For a tilting camera head: the piece between camera and cradle that lets the operator shift the camera along its lens until it balances. 20 a year.

Positions from the tilt axis, y toward the lens, camera in the setting from which its travel counts:
- Cradle bed: a flat bar from y = −120 to −80, its top 76.35 mm below the axis, with M5 threads at x = ±51, y = −89 and −111.
- Camera: 86 mm wide, flat base 6.35 mm above the bed, two 3/8-16 threads, 10 mm deep, at x = 0, y = −25 and −55. The screws are 12 mm long, with heads 16 mm across and 3 mm high.
- Travel: 30 mm back and 12 mm forward. Further forward the lens would hit the yoke.
- The clamping screws must be reachable with the camera fitted; washers are 10 mm across.
- Load: 6.5 kg, centred near the tilt axis, at up to 12.8 m/s².
- Some rain.

The gap between bed and camera is 6.35 mm, a stock plate thickness, so the slide is one flat piece of 6061-T6, 118 x 150 mm.

Two slots at x = ±51, 5.5 mm wide, each run over two bed screws. Their centres are 64 mm apart: 22 mm for the screws plus 42 mm of travel. The slots' ends are therefore the travel stops. The washers' edges lie 3 mm outside the camera, so a key reaches the screws.

At full rearward travel the rear camera screw comes over the bed. Both heads are therefore sunk 3.2 mm into 17 mm recesses underneath. That leaves nearly 9 mm of thread in the camera.

The camera overhangs the bed's front edge: when level, 83 N × 80 mm = 6.7 N·m. The load also sits 73 mm above the middle of the plate's thickness, so with the lens about 42° down the lever grows to √(80² + 73²) = 108 mm, and the moment to 9.0 N·m. A 60 x 56 mm window lightens the plate. With window and slots 47 mm of width remain there, and the stress is at most about 28.5 MPa, against a yield of 240 MPa.

The model, in CadQuery:

```python
"""Camera slide. Its slots end where the lens hood still passes the yoke bar.

y counts from the tilt axis, x from the camera's middle, z from the top of the bed.
"""

import cadquery as cq

PLATE = 6.35
CLEAR = {3: 3.4, 4: 4.5, 5: 5.5, 6: 6.6, 8: 9}
CAGE_Y = -120
BED = (40, 16)
CAMERA_SCREWS_Y = (-55, -25)
SLIDE_W, SLIDE_Y, SLIDE_SLOT_X, SLIDE_SCREWS, SLIDE_TRAVEL = 118, (-150, 0), 51, 22, (-30, 12)
CAMERA_SCREW_BORE = 17
CAMERA_SCREW_SINK = 3.2
BED_Y = CAGE_Y + BED[0] / 2
SIDES = (-1, 1)

(y0, y1), (back, ahead), screws = SLIDE_Y, SLIDE_TRAVEL, [(0, y) for y in CAMERA_SCREWS_Y]
slots = [(i * SLIDE_SLOT_X, BED_Y - (back + ahead) / 2) for i in SIDES]

window = (
    cq.Workplane("XY")
    .center(0, BED_Y)
    .rect(60, 56)
    .extrude(PLATE)
    .edges("|Z")
    .fillet(10)
)

slide = (
    cq.Workplane("XY")
    .center(0, (y0 + y1) / 2)
    .rect(SLIDE_W, y1 - y0)
    .extrude(PLATE)
    .edges("|Z")
    .fillet(8)
    .cut(window)
    .copyWorkplane(cq.Workplane("XY"))
    .pushPoints(slots)
    .slot2D(SLIDE_SCREWS + ahead - back + CLEAR[5], CLEAR[5], 90)
    .cutBlind(PLATE)
    .pushPoints(screws)
    .circle(10 / 2)  # for 3/8-16 camera screws
    .cutBlind(PLATE)
    .pushPoints(screws)
    .circle(CAMERA_SCREW_BORE / 2)
    .cutBlind(CAMERA_SCREW_SINK)
)

result = slide
```
